Four posts carry the upper half of an indoor robot over its battery bay. They stand between a round disc and a rectangular frame 80 mm above it.

- Datum: the post's centre on the disc, 114.5 mm to the side of the disc's centre and 78 mm ahead of it or behind.
- Disc and frame offer clearance holes for M4, 6.5 mm to either side of the datum along the sideways axis. At the rear only the outer frame hole is used.
- A side panel bears on the outer face, 12.5 mm from the datum, with 3.4 mm holes at 33 and 59 mm height.
- The disc's radius is 152.5 mm. No post may overhang it, though panel and frame do.
- The battery's side comes within 16 mm of the datum.
- Load: 160 N down on one post when someone leans on a corner.
- Four a year, all alike.

Screws set the size of this post, not strength. Flat 6061 bar of 25 x 12 mm, sawn to 80 mm, gives 300 mm² of section, and 160 N on that is only 0.5 MPa.

The 25 mm width takes two M4 threads 13 mm apart in each end, so a post can't twist on the disc. It also brings the outer face to the panel and leaves 3.5 mm to the battery. With 12 mm of depth, the outer corner lies at 152.3 mm radius, just inside the disc, and each M4 thread keeps 4 mm of metal on both sides.

The end threads are 10 mm deep. Two M3 threads for the panel, 9 mm deep, enter the outer face at 33 and 59 mm and stay clear of the end holes. One drilling jig serves all four, and the posts on the other side are simply turned round.

The model, in build123d:

```python
"""Bay post."""

from build123d import *

PITCH = {2.5: 0.45, 3: 0.5, 4: 0.7, 5: 0.8}
DISC_Z, DISC_T = 171, 4
DISC_TOP = DISC_Z + DISC_T
BAY_POST = (25, 12)
BAY_POST_PITCH = 13
BAY_H = 80
RAIL_Z = 208
PANEL_SCREW_Z = 234
UP = (0, 0, 1)
DOWN = (0, 0, -1)
RIGHT = (1, 0, 0)
STANDING, HANGING = (Align.CENTER, Align.CENTER, Align.MIN), (Align.CENTER, Align.CENTER, Align.MAX)
CUT = Mode.SUBTRACT


def at(x, y, z, way=UP):
    """A place whose z axis points out of the work."""
    return Location(Plane((x, y, z), z_dir=way))


def on(points, z, way=UP):
    return [at(x, y, z, way) for x, y in points]


def drilled(places, d, depth):
    with Locations(*places):
        Cylinder(d / 2, depth, align=HANGING, mode=CUT)


def tapped(places, d, depth):
    """A blind thread, with the tap drill three pitches deeper."""
    drilled(places, d, depth)
    drilled(places, d - PITCH[d], depth + 3 * PITCH[d])


BAY_POST_ENDS = [(s * BAY_POST_PITCH / 2, 0) for s in (-1, 1)]

with BuildPart() as part:
    Box(*BAY_POST, BAY_H, align=STANDING)
    tapped(on(BAY_POST_ENDS, BAY_H) + on(BAY_POST_ENDS, 0, DOWN), 4, 10)
    tapped([at(BAY_POST[0] / 2, 0, z - DISC_TOP, RIGHT) for z in (RAIL_Z, PANEL_SCREW_Z)], 3, 9)

result = part.part
```
